A hollow toy robot arm is closed from two halves; this is the front one, as the left arm hangs.

- Datum: x to the robot's left from its midline, y to the rear, z up from the floor. The halves meet at y = 0.
- Shoulder: the body's flat seat passes through (61, 0, 171), and faces outward and 15° down. From it a tongue stands out 14 mm, 12.6 mm wide and 5.6 mm fore and aft at its tip, with a cross hole 9 mm out.
- 2.9 mm screws come from the rear along y at (x 69.7, z 168.7), through the tongue, and at (x 92, z 139). At the second one the rear half has a round socket, 6.3 mm wide and 1.2 mm deep from the seam.
- Wrist: the hand ends at z = 123, about 25 by 36 mm. Its neck, x 94.5 to 97, reaches forward to y = −11. The neck's wider head starts at z = 125.3.
- An outer panel has two 2.8 mm pegs in the plane y = 0, 16 mm apart about (90, 0, 147); their axes point outward and 19° up.
- 90 N pull at the hand; 50,000 a year.

A child sees this half first, so it should show no screws. I mould it in white ABS with 2 mm walls, and the screws end in blind bosses inside.

The outside runs from a rounded shoulder, 27 mm in radius, to a wrist flat at z = 123. Its sides are drafted 1.5° from the seam, and its two flat ends 1°, so a plain two-part mould forms it. The shoulder end is cut 0.5 mm clear of the body's seat, so the arm turns without rubbing.

One 6 mm boss meets the tongue's front face. A rib grips the tongue near its tip, which keeps the arm from rocking on a single screw. The second boss stands 1.2 mm over the seam and enters the other half, which lines the two up.

At the wrist a notch takes the hand's neck. The 2 mm end wall lies under the neck's head, so a pull on the hand bears on that wall. Half-round notches at the seam take the panel's pegs.

CAD program (CadQuery, mm):

```python
"""Left front arm."""

import math
import cadquery as cq

WALL = 2
DRAFT = 1.5  # of the sculpted shells
RIB_DRAFT = 0.7  # of bosses, ribs and bores
LEAN = math.tan(math.radians(RIB_DRAFT))
PIN_LEAN = math.tan(math.radians(0.6))  # of the mould's core pins
PEG_HOLE = 2.9
LEAD = 0.4  # the lead-in of pegs, bosses and bores
PILOT, BOSS = 2.3, 6  # thread-forming pan heads
SPIGOT = 1.2
X, Y, Z = cq.Vector(1, 0, 0), cq.Vector(0, 1, 0), cq.Vector(0, 0, 1)
UPRIGHT = cq.Plane((0, 0, 0), xDir=Z, normal=Y)
SHOULDER = cq.Vector(61, 0, 171)
SHOULDER_DROOP = 15
SHOULDER_BALL, SHOULDER_BALL_AT = (27, 24), (66, 0, 172)
TONGUE = (13, 6, 14)
TONGUE_SCREW = 9
ARM = [(120, 82, 111, -24, 16, 2.2), (135, 73, 109, -22, 19, 2.2), (146, 64, 105, -21, 21, 2.2), (160, 60, 99, -20, 21, 2.1), (178, 58, 88, -16, 17, 2)]
ARM_SCREW, WRIST_Z = (92, SPIGOT, 139), 123
FOREARM_AT, FOREARM_RISE, FOREARM_PEGS = (90, 0, 147), 19, [(-8, 0), (8, 0)]
HAND_X = 97
WRIST_TONGUE, WRIST_T = -11, 2.5


def sin(degrees):
    return math.sin(math.radians(degrees))


def cos(degrees):
    return math.cos(math.radians(degrees))


def tan(degrees):
    return math.tan(math.radians(degrees))


def rib(at, x0, x1, y0, y1, z0, z1, lean=LEAN):
    """A drafted block on the plane at: that size at z0, and growing toward z1."""
    wide, high, grow = x1 - x0, y1 - y0, 2 * lean * abs(z1 - z0)
    return (
        cq.Workplane(at)
        .workplane(offset=z0)
        .center((x0 + x1) / 2, (y0 + y1) / 2)
        .rect(wide, high)
        .workplane(offset=z1 - z0)
        .rect(wide + grow, high + grow)
        .loft(ruled=True)
    )


def spheroid(radius, pole, at):
    """A ball of that radius about Y, squeezed or drawn out to pole."""
    points = [(-radius * sin(a) * (a < 180), -pole * cos(a)) for a in range(0, 181, 10)]
    return (
        cq.Workplane("XY", origin=at)
        .spline(points, tangents=[(-1, 0), (1, 0)])
        .close()
        .revolve(360, (0, 0, 0), (0, 1, 0))
    )


def dowel(at, d, long, lean=0, lead=LEAD):
    """A round from at to the front, with a lead-in at its tip; lean widens it toward its foot."""
    return (
        cq.Workplane("XY", origin=at)
        .polyline([(0, 0), (d / 2 - lead, 0), (d / 2, -lead), (d / 2 + lean * (long - lead), -long), (0, -long)])
        .close()
        .revolve(360, (0, 0, 0), (0, 1, 0))
    )


def gable(height, origin, way, slope=1):
    """All that lies beyond height along way, where that face falls off to both sides of the parting as a draft."""
    drop = 300 * tan(slope)
    return (
        cq.Workplane(cq.Plane(origin, xDir=way, normal=way.cross(Y)))
        .polyline([(height - drop, -300), (height, 0), (height - drop, 300), (height + 400, 300), (height + 400, -300)])
        .close()
        .extrude(300, both=True)
    )


def pilot(at):
    """The hole in which a screw forms its thread; no deeper than a core pin can stand."""
    deep = 9 * PILOT
    return cq.Solid.makeCone(PILOT / 2, PILOT / 2 - PIN_LEAN * deep, deep, cq.Vector(*at), Y * -1)


def boss(at, reach=40):
    return dowel(at, BOSS, reach, lean=LEAN).cut(pilot(at))


def spigot(at):
    """The tip of a boss that stands over the parting."""
    return dowel(at, BOSS - 0.3, SPIGOT + 0.5).cut(pilot(at))


def spaced(points, count, step):
    """So many points at even steps along a finely drawn line; step(a, b) measures it."""
    run = [0]
    for a, b in zip(points, points[1:]):
        run.append(run[-1] + step(a, b))
    picked = [points[0]]
    for k in range(1, count - 1):
        s = run[-1] * k / (count - 1)
        i = sum(r <= s for r in run) - 1
        t = (s - run[i]) / (run[i + 1] - run[i])
        picked.append([a + (b - a) * t for a, b in zip(points[i], points[i + 1])])
    return [*picked, points[-1]], run[-1]


def arch(x, y0, y1, high, n, slope):
    """Half an outline across X at x, from y1 over the height high to y0. n: 2 an ellipse, 3 full. It leans in by slope, the draft."""
    y, half = (y0 + y1) / 2, (y1 - y0) / 2
    lean = min(slope * abs(high), 0.6 * half)
    rise = [sin(k / 2) ** (2 / n) if 0 < k < 360 else 0 for k in range(361)]
    fine = [(x, y + (half - lean * r) * math.copysign(abs(cos(k / 2)) ** (2 / n), cos(k / 2)), high * r) for k, r in enumerate(rise)]
    points, long = spaced(fine, 13, math.dist)
    ways = [cq.Vector(0, -lean, way * high).normalized() * (long / 12) for way in (1, -1)]
    return cq.Edge.makeSpline([cq.Vector(*p) for p in points], tangents=ways, parameters=list(range(13)), scale=False)


def row_at(rows, x):
    """The row at x, on curves that pass through the given ones and never overshoot them."""
    rates = [[(v - u) / (b[0] - a[0]) for u, v in zip(a, b)] for a, b in zip(rows, rows[1:])]
    slopes = [rates[0], *([2 * p * q / (p + q) if p * q > 0 else 0 for p, q in zip(a, b)] for a, b in zip(rates, rates[1:])), rates[-1]]
    k = min(max(sum(r[0] <= x for r in rows) - 1, 0), len(rows) - 2)
    h = rows[k + 1][0] - rows[k][0]
    t = (x - rows[k][0]) / h
    return [(1 + 2 * t) * (1 - t) ** 2 * a + t * (1 - t) ** 2 * h * p + t * t * (3 - 2 * t) * b + t * t * (t - 1) * h * q for a, b, p, q in zip(rows[k], rows[k + 1], slopes[k], slopes[k + 1])]


def sections(rows, wall, past):
    """Rows at even steps, set in by wall."""
    x0, x1 = rows[0][0] - wall / 2, rows[-1][0] + wall / 2
    fine = []
    for k in range(361):
        x = x0 + (x1 - x0) * (1 - cos(k / 2)) / 2
        before, here, after = (row_at(rows, x + d) for d in (-2, 0, 2))
        y0, y1, z0, z1 = (here[i] + wall * math.hypot(1, (after[i] - before[i]) / 4) * (1 if i % 2 else -1) + past * (i > 2) for i in range(1, 5))
        fine.append((x, y0, y1, z0, z1, here[5]))
    return spaced(fine, 25, lambda a, b: math.hypot(b[0] - a[0], math.dist(a[1:5], b[1:5]) / 1.6))[0]


def chord(edge):
    return cq.Edge.makeLine(edge.endPoint(), edge.startPoint())


def lofted(rows, wall=0, draft=DRAFT):
    """The front half of a smooth upright solid, through rows (x, y0, y1, z0, z1, n) and set in by wall.
    The half of a room reaches a little over the parting."""
    past = -wall / 4
    rows = sections(rows, wall, past)
    near = [(rows[max(k - 1, 0)], rows[min(k + 1, len(rows) - 1)]) for k in range(len(rows))]
    slopes = [tan(draft) * min(math.hypot(1, max(abs(b[1] - a[1]), abs(b[2] - a[2])) / (b[0] - a[0])), 4) for a, b in near]
    arches = [arch(*r[:4], r[5], slope) for r, slope in zip(rows, slopes)]
    body = cq.Solid.makeLoft([cq.Wire.assembleEdges([a, chord(a)]) for a in arches])
    # the sculpted skin is the largest face; true planes close it
    skin = max(body.Faces(), key=lambda f: f.Area())
    rims, ends = ([e for e in skin.Edges() if (abs(e.positionAt(0.5).z) < 1e-4) == flat] for flat in (True, False))
    chords = [chord(e) for e in ends]
    outlines = [rims + chords, *([e, c] for e, c in zip(ends, chords))]
    flats = [cq.Face.makeFromWires(cq.Wire.assembleEdges(edges)) for edges in outlines]
    half = cq.Solid.makeSolid(cq.Shell.makeShell([skin, *flats]))
    return half.moved(cq.Location(cq.Plane((0, -past, 0), xDir=Z, normal=Y)))


SHOULDER_AXIS = cq.Vector(cos(SHOULDER_DROOP), 0, -sin(SHOULDER_DROOP))
SHOULDER_AT = cq.Plane(SHOULDER, xDir=SHOULDER_AXIS, normal=Y)  # X along the shoulder's axis, outward, and Z to the rear
TONGUE_AT = SHOULDER + SHOULDER_AXIS * TONGUE_SCREW
TONGUE_SEAT = (TONGUE_AT.x, -(TONGUE[1] / 2 - 0.1), TONGUE_AT.z)
FOREARM_PLANE = cq.Plane(FOREARM_AT, xDir=(sin(FOREARM_RISE), 0, -cos(FOREARM_RISE)), normal=(cos(FOREARM_RISE), 0, sin(FOREARM_RISE)))


def arm_form(wall):
    """The front half of the left arm, flat toward the shoulder seat and the wrist."""
    front = cq.Workplane("XY", origin=(0, -50, 100)).box(150, 50 + wall / 4, 150, centered=False)
    cap = spheroid(*(r - wall for r in SHOULDER_BALL), SHOULDER_BALL_AT).intersect(front)
    return (
        cq.Workplane(obj=lofted(ARM, wall))
        .union(cap)
        .cut(gable(-0.5 - wall, SHOULDER, SHOULDER_AXIS * -1))
        .cut(gable(-WRIST_Z - wall, (0, 0, 0), Z * -1))
    )


def arm_notches():
    """For the shoulder's tongue, the hand's tongue and the panel's pegs."""
    wide, thick, long = TONGUE
    return [
        rib(SHOULDER_AT, 0, 4, -wide / 2, wide / 2, -thick / 2, 1),
        rib(SHOULDER_AT, long - 3, long + 1, -wide / 2, wide / 2, -(thick / 2 - 0.1), 1),
        rib(UPRIGHT, WRIST_Z - 1, WRIST_Z + 3.5, HAND_X - WRIST_T - 0.03, HAND_X + 0.03, WRIST_TONGUE - 0.05, 1),
        cq.Workplane(FOREARM_PLANE).workplane(offset=6).pushPoints(FOREARM_PEGS).circle(PEG_HOLE / 2).extrude(14),
    ]


def tongue_rib():
    """It grips the tip of the shoulder's tongue"""
    return rib(SHOULDER_AT, TONGUE[2] - 2.2, TONGUE[2] - 0.4, -10, 10, 1.5, -45)


def make_left_front_arm():
    room = arm_form(WALL).cut(tongue_rib()).cut(boss(TONGUE_SEAT)).cut(boss(ARM_SCREW))
    arm = arm_form(0).cut(room).union(spigot(ARM_SCREW))
    for notch in arm_notches():
        arm = arm.cut(notch)
    return arm


result = make_left_front_arm()
```
